Positions are from the craft's centre, heights from the floor, in mm.
- Job: carry a video transmitter and a tilting camera on top of a small quadcopter.
- Transmitter: 30.5 wide, 32.5 long, 14.5 high, 28 g, up to 80 °C. M1.6 threads on a 25.5 square in its top. USB-C socket in its left side, 6 above its underside, for plugs 12.35 × 6.5.
- Camera: 20 wide, 8.3 g, with a 1.2 lead to the transmitter; two M2 threads a side, 6.2 apart. The upper pair sits 26.5 ahead, at height 33.4; tilt 0 to 25°.
- Frame: four pegs, 2.8 across with 1.2 holes, topping out at 16.6, at 18.03 to front, rear, left and right. Round each stands a silicone grommet, 4.8 across, which the canopy's foot presses down by 0.5 to the peg's top.
- Propellers: axes at ±26.5, ±26.5, sweeping 39.6 across, up to 18.1 high.
- Two antennas at the rear corners, on 0.8 leads, each held in its hole by a slit silicone bush, 2 across and 2.6 long.
- Harness: six 0.6 wires side by side, from the frame to a plug in the transmitter's rear. They cross under the rear wall 4.3 to 8.1 right of centre, at height 17.4.
- Loads: 30 N push on top; 36 N in a crash.
- 2,000 a year; video units change often.

Since the video unit will change, this piece is printed. PETG softens at about the transmitter's 80 °C, so I use ASA.

The transmitter slides in from below, with 0.3 mm of play all round, and hangs by four screws. The top is only four corner pads, 1.2 mm thick, so the hot lid stays open to the air. Side windows, 13 mm wide at the sill, pass the USB plug.

The walls end at 19.4 mm, 1.3 above the highest blade. Only four legs go lower, between the propellers, to the pegs. Their screws lie in wells 3.1 mm wide. Each side wall swells toward its foot, as the peg stands outside the transmitter. A 30 N push puts 7.5 N on each peg.

Two cheeks, 1.8 mm thick, clamp the camera. Its upper screws are the pivot, and the lower ones run in curved slots that end at 0 and 25°. The front wall has a channel 0.9 mm deep for the camera's lead; that is its weakest place, to be crash tested. It prints top down, on its flat pads.

The part in CadQuery (millimetres):

```python
"""Canopy."""

import cadquery as cq
from math import cos, degrees, radians, sin, sqrt

BOARD_HOLES = 25.5  # the standard 25.5 x 25.5 whoop pattern, turned 45 degrees
POST_AT = BOARD_HOLES / sqrt(2)
PEG_TOP = 16.6
EDGE = 0.1
UNIT_W = 30.5
UNIT_L = 32.5
UNIT_R = 2.5
UNIT_HOLES = 25.5
CANOPY_W, CANOPY_L, CANOPY_BOTTOM, CANOPY_TOP, DECK_T, UNIT_PLAY = 34.5, 35.5, 19.4, 35.8, 1.2, 0.3
CANOPY_TAIL, CANOPY_R = 18.5, 5.2  # the rear wall is thicker than the side walls, as it alone leads the rear foot's load to the corners
FOOT_HOLE, UNIT_HOLE, CAMERA_HOLE = 1.6, 2, 2.2
CORNER_PAD, PAD_SLOPE = (9.8, 10.4), (1.3, 0.7)  # the second number is where the four top pads begin in y; the first is unused, as in x they begin at the camera's side, 10; the rear pair slope down toward the transmitter
CORNER_FACE, CORNER_R, CORNER_CHIN, CHIN_BACK = -17.3, 1.2, 20.8, 0.9  # the front corner posts; below the chin they lean back
BROW_ROOT, BROW_END, BROW_T, BROW_BLEND, CHIN_END = 15, -27.5, 0.9, 1.4, -24.5  # a brow at the top and another at the chin run out from each corner post to its cheek
SCOOP_R, SCOOP_TOP_R, SCOOP_FOOT_R = 3.5, 1, 1.6  # the hollow between the brows, rounded in plan, above and below
FLUTE_X, FLUTE_R, FLUTE_DEPTH, FLUTE_Z = 16.1, 1.8, 0.2, (22.6, 33.1)  # a shallow flute runs down each corner post
SIDE_WINDOW = (6.5, 22.6)  # half length and height of its sill; it passes the largest USB-C plug, 12.35 x 6.5
PROW, LEG_HALF, LEG_ARCH_R = -20.6, 4, 16  # the front wall bows forward and narrows in two arches to its foot
FRONT_WINDOW = [(2.8, 18.5), (3.5, 19.2), (4.6, 20), (10, 25.6)]  # (x, z) of its edge, from the sill to the cheek
LEG_T, LEG_TOP = 1.4, 21.2  # half the rear leg's thickness, before the pocket trims it, and the height of its top
SIDE_LEG = [(PEG_TOP, 19.8, 4.8), (18.4, 19.1, 5.8), (20.4, 18.4, 6.4), (SIDE_WINDOW[1], 17.9, 6.4)]  # (z, x, half length): each side wall swells toward its foot
HARNESS_WAY = (4.4, 1.6)
REAR_SILL = 6
CAMERA_LEAD_D, CAMERA_LEAD_X, CAMERA_WAY_W = 1.2, 6.6, 5.6  # the camera's lead, where it leaves the transmitter, and the width of its channel in the front wall
CANOPY_FOOT_Z, HEAD_ROOM = PEG_TOP, 3.1  # each foot's screw lies at the bottom of a well
FRONT_FOOT_T, SIDE_FOOT_T, REAR_FOOT_T = 1.8, 1.2, 2.2  # under the screws' heads
CHEEK_T, CHEEK_LEAD = 1.8, 0.4  # the cheeks spring enough to take the camera with no play
CAMERA_HEAD_ROOM = 3.8  # the spot face under each top brow
CHEEK_NOSE = [(-28.4, CANOPY_TOP), (-31.6, 29), (-31.6, 25.3), (BROW_END, CORNER_CHIN), (CHIN_END, CANOPY_BOTTOM)]  # (y, z)
ANTENNA_AT = (16.6, 17.6)
ANTENNA_SOCKET_R = 1.85
ANTENNA_SOCKET_H = 2.6
ANTENNA_HOLE = 1.85
ANTENNA_SLOT = 1
CAMERA_W = 20
CAMERA_SCREWS, CAMERA_THREAD, PIVOT, TILT, TILT_RANGE = 6.2, 2, (0, -26.5, 33.4), 10, (0, 25)  # at 0 a driver passes behind it to the front foot
LEAD_IN = 0.3


def polar(r, angle):
    return r * cos(radians(angle)), r * sin(radians(angle))


POSTS = [polar(POST_AT, angle) for angle in (270, 0, 90, 180)]


def lower_screw(tilt, r=CAMERA_SCREWS):
    """(y, z) of the camera's lower screws at a tilt."""
    return PIVOT[1] - r * sin(radians(tilt)), PIVOT[2] - r * cos(radians(tilt))


def corner_plan(z, face, brow_end):
    """A front corner post with the brow that runs out to the cheek, at one height."""
    inner, outer, half_w = CAMERA_W / 2, CAMERA_W / 2 + CHEEK_T, CANOPY_W / 2
    start = (inner + CHEEK_LEAD, brow_end)
    plan = (
        cq.Sketch()
        .polygon([start, (outer, brow_end), (BROW_ROOT, face), (half_w, face), (half_w, 0), (inner + CHEEK_LEAD, 0), start])
        .vertices(cq.selectors.NearestToPointSelector((BROW_ROOT, face, 0)))
        .fillet(BROW_BLEND)
        .reset()
        .vertices(cq.selectors.NearestToPointSelector((half_w, face, 0)))
        .fillet(CORNER_R)
        .reset()
    )
    return plan.moved(cq.Location((0, 0, z)))


def canopy_corner():
    """The front corner at +x: a post, scooped out between two brows."""
    outer = CAMERA_W / 2 + CHEEK_T
    bottom, chin = corner_plan(CANOPY_BOTTOM, CORNER_FACE + CHIN_BACK, CHIN_END), corner_plan(CORNER_CHIN, CORNER_FACE, BROW_END)
    scoop = (
        cq.Workplane("XY", origin=(outer + CAMERA_W / 2, CORNER_FACE - CAMERA_W / 2, CORNER_CHIN))
        .rect(CAMERA_W, CAMERA_W)
        .extrude(CANOPY_TOP - BROW_T - CORNER_CHIN)
        .edges("|Z")
        .fillet(SCOOP_R)
        .faces(">Z")
        .edges()
        .fillet(SCOOP_TOP_R)
        .faces("<Z")
        .edges()
        .fillet(SCOOP_FOOT_R)
    )
    flute = (
        cq.Workplane("XY", origin=(FLUTE_X, CORNER_FACE + FLUTE_DEPTH - FLUTE_R, FLUTE_Z[0] - FLUTE_R))
        .circle(FLUTE_R)
        .extrude(FLUTE_Z[1] - FLUTE_Z[0] + 2 * FLUTE_R)
        .edges("%CIRCLE")
        .fillet(FLUTE_R - EDGE)
    )
    post = cq.Workplane("XY").placeSketch(chin).extrude(CANOPY_TOP - CORNER_CHIN)
    return cq.Workplane("XY").placeSketch(bottom, chin).loft(ruled=True).union(post).cut(scoop).cut(flute)


def canopy_cheek():
    """The cheek at +x; a chamfer along its nose leads the camera in."""
    inner = CAMERA_W / 2
    return (
        cq.Workplane("YZ", origin=(inner, 0, 0))
        .polyline([(-CORNER_PAD[1], CANOPY_TOP), *CHEEK_NOSE, (-CORNER_PAD[1], CANOPY_BOTTOM)])
        .close()
        .extrude(CHEEK_T)
        .faces("<X")
        .edges()
        .filter(lambda edge: edge.Center().y < BROW_END)
        .chamfer(CHEEK_LEAD)
    )


def canopy_prow():
    """The front wall between the cheeks: bowed in plan, and a V from the front."""
    inner, half_l = CAMERA_W / 2, CANOPY_L / 2
    bow = (
        cq.Workplane("XY", origin=(0, 0, CANOPY_FOOT_Z))
        .moveTo(-inner, -half_l)
        .threePointArc((0, PROW), (inner, -half_l))
        .lineTo(inner, 0)
        .lineTo(-inner, 0)
        .close()
        .extrude(CANOPY_TOP - CANOPY_FOOT_Z)
    )
    arch = (
        cq.Workplane("XZ")
        .moveTo(LEG_HALF, CANOPY_FOOT_Z)
        .radiusArc((inner, CANOPY_BOTTOM), LEG_ARCH_R)
        .polyline([*FRONT_WINDOW[::-1], (0, FRONT_WINDOW[0][1]), (0, CANOPY_FOOT_Z)], includeCurrent=True)
        .close()
        .extrude(CANOPY_L)
    )
    return bow.intersect(arch)


deck = CANOPY_TOP - DECK_T
inner, outer = CAMERA_W / 2, CAMERA_W / 2 + CHEEK_T
half_w, half_l = CANOPY_W / 2, CANOPY_L / 2
side_leg = cq.Solid.makeLoft(
    [cq.Workplane("XY", origin=(UNIT_W / 2, 0, z)).ellipse(x - UNIT_W / 2, half).val() for z, x, half in SIDE_LEG]
)

# the half at +x: the wall round the transmitter, its front, and the antenna socket
canopy = (
    cq.Workplane("XY", origin=(0, 0, CANOPY_BOTTOM))
    .rect(half_w, CANOPY_TAIL, centered=False)
    .extrude(CANOPY_TOP - CANOPY_BOTTOM)
    .edges("|Z and >X and >Y")
    .fillet(CANOPY_R)
)
canopy = canopy.union(canopy_corner()).union(canopy_cheek()).union(canopy_prow())
canopy = canopy.union(
    cq.Workplane("XY", origin=(*ANTENNA_AT, CANOPY_TOP))
    .pushPoints([polar(-1, 45)])
    .slot2D(2 + 2 * ANTENNA_SOCKET_R, 2 * ANTENNA_SOCKET_R, 45)
    .extrude(-ANTENNA_SOCKET_H)
)

# a V leg at the tail and a swelling leg at the side, each with its foot on a post's peg
canopy = canopy.union(
    cq.Workplane("XZ", origin=(0, half_l, 0))
    .polyline([(0, CANOPY_FOOT_Z), (LEG_HALF, CANOPY_FOOT_Z), (inner, CANOPY_BOTTOM), (inner, LEG_TOP), (0, LEG_TOP)])
    .close()
    .extrude(LEG_T, both=True)
)
canopy = canopy.union(
    cq.Workplane("XY", origin=(0, POST_AT, CANOPY_FOOT_Z))
    .ellipse(LEG_HALF - EDGE, -PROW - POST_AT)
    .extrude(LEG_TOP - CANOPY_FOOT_Z)
)
canopy = canopy.union(  # the side wall deepens toward its foot
    cq.Workplane("YZ", origin=(half_w, 0, 0))
    .polyline([(-SIDE_LEG[0][2], CANOPY_FOOT_Z), (SIDE_LEG[0][2], CANOPY_FOOT_Z), (CORNER_PAD[1], CANOPY_BOTTOM), (-CORNER_PAD[1], CANOPY_BOTTOM)])
    .close()
    .extrude(UNIT_W / 2 - half_w)
)
canopy = canopy.union(side_leg)

# the pocket, open below; windows that leave four corner posts and let the air reach the transmitter
canopy = canopy.cut(
    cq.Workplane("XY")
    .rect(UNIT_W + 2 * UNIT_PLAY, UNIT_L + 2 * UNIT_PLAY)
    .extrude(deck)
    .edges("|Z")
    .fillet(UNIT_R + UNIT_PLAY)
)
sill, knee = SIDE_WINDOW[1], SIDE_WINDOW[1] + CORNER_PAD[1] - SIDE_WINDOW[0]
canopy = canopy.cut(
    cq.Workplane("YZ")
    .polyline([
        (-SIDE_WINDOW[0], sill), (SIDE_WINDOW[0], sill), (CORNER_PAD[1], knee),
        (CORNER_PAD[1], CANOPY_TOP), (-CORNER_PAD[1], CANOPY_TOP), (-CORNER_PAD[1], knee),
    ])
    .close()
    .extrude(CANOPY_W)
)
canopy = canopy.cut(  # the rear window's sill is the top of the leg, and the harness passes under it
    cq.Workplane("XZ")
    .polyline([
        (0, LEG_TOP), (REAR_SILL, LEG_TOP), (inner, LEG_TOP + inner - REAR_SILL),
        (inner, CANOPY_TOP - PAD_SLOPE[1]), (inner + PAD_SLOPE[0], CANOPY_TOP), (0, CANOPY_TOP),
    ])
    .close()
    .extrude(-CANOPY_L)
)

# wells for the feet's screws, open to the pocket at the ends and to the outside at the sides; a spot face for the camera's upper screw
for y, foot in ((1 - POST_AT, FRONT_FOOT_T), (POST_AT - 1, REAR_FOOT_T)):
    canopy = canopy.cut(
        cq.Workplane("XY", origin=(0, y, CANOPY_FOOT_Z + foot)).slot2D(2 + HEAD_ROOM, HEAD_ROOM, 90).extrude(CANOPY_TOP)
    )
canopy = canopy.cut(
    cq.Workplane("XY", origin=(POST_AT + 1, 0, CANOPY_FOOT_Z + SIDE_FOOT_T)).slot2D(2 + HEAD_ROOM, HEAD_ROOM).extrude(CANOPY_TOP)
)
canopy = canopy.cut(
    cq.Workplane("YZ", origin=(outer, *PIVOT[1:])).circle(CAMERA_HEAD_ROOM / 2).extrude(half_w)
)

# holes: four feet, the transmitter's screws, the antenna's lead, the camera's pivot and its curved slot
canopy = canopy.cut(cq.Workplane("XY").pushPoints(POSTS).circle(FOOT_HOLE / 2).extrude(CANOPY_TOP))
canopy = canopy.cut(cq.Workplane("XY").rarray(UNIT_HOLES, UNIT_HOLES, 2, 2).circle(UNIT_HOLE / 2).extrude(CANOPY_TOP))
canopy = canopy.cut(cq.Workplane("XY", origin=(*ANTENNA_AT, 0)).circle(ANTENNA_HOLE / 2).extrude(CANOPY_TOP))
canopy = canopy.cut(
    cq.Workplane("XY", origin=(*ANTENNA_AT, 0))
    .transformed(rotate=(0, 0, 45))
    .rect(3, ANTENNA_SLOT, centered=(False, True))
    .extrude(CANOPY_TOP)
)
canopy = (
    canopy.copyWorkplane(cq.Workplane("XY", origin=(0, 0, CANOPY_TOP)))
    .pushPoints([ANTENNA_AT])
    .cskHole(ANTENNA_HOLE, ANTENNA_HOLE + 2 * LEAD_IN, 90, depth=ANTENNA_SOCKET_H)
)
canopy = canopy.cut(cq.Workplane("YZ", origin=PIVOT).circle(CAMERA_HOLE / 2).extrude(half_w))
slack = degrees((CAMERA_HOLE - CAMERA_THREAD) / 2 / CAMERA_SCREWS)
low, high = TILT_RANGE[0] + slack, TILT_RANGE[1] - slack
near, far = CAMERA_SCREWS - CAMERA_HOLE / 2, CAMERA_SCREWS + CAMERA_HOLE / 2
canopy = canopy.cut(
    cq.Workplane("YZ")
    .moveTo(*lower_screw(low, far))
    .threePointArc(lower_screw(TILT, far), lower_screw(high, far))
    .tangentArcPoint(lower_screw(high, near), relative=False)
    .threePointArc(lower_screw(TILT, near), lower_screw(low, near))
    .tangentArcPoint(lower_screw(low, far), relative=False)
    .close()
    .extrude(half_w)
)

canopy = canopy.intersect(
    cq.Workplane("XY").box(CANOPY_W, 4 * CANOPY_L, 4 * CANOPY_TOP, centered=(False, True, True))
)
canopy = canopy.mirror("YZ", union=True)

# the canopy comes down over the harness, beside the rear foot
canopy = canopy.cut(
    cq.Workplane("XY", origin=(-LEG_HALF - HARNESS_WAY[0], half_l, CANOPY_FOOT_Z))
    .box(HARNESS_WAY[0], 4 * LEG_T, HARNESS_WAY[1], centered=(False, True, False))
)

# the camera's lead rises through a channel inside the front wall as the transmitter slides in along the rear wall
room = CAMERA_LEAD_D / 2 + UNIT_PLAY
canopy = canopy.cut(
    cq.Workplane("XY", origin=(CAMERA_LEAD_X + room - CAMERA_WAY_W / 2, -UNIT_L / 2, 0))
    .rect(CAMERA_WAY_W, 2 * CAMERA_LEAD_D)
    .extrude(deck)
    .edges("|Z")
    .fillet(room)
)

result = canopy
```
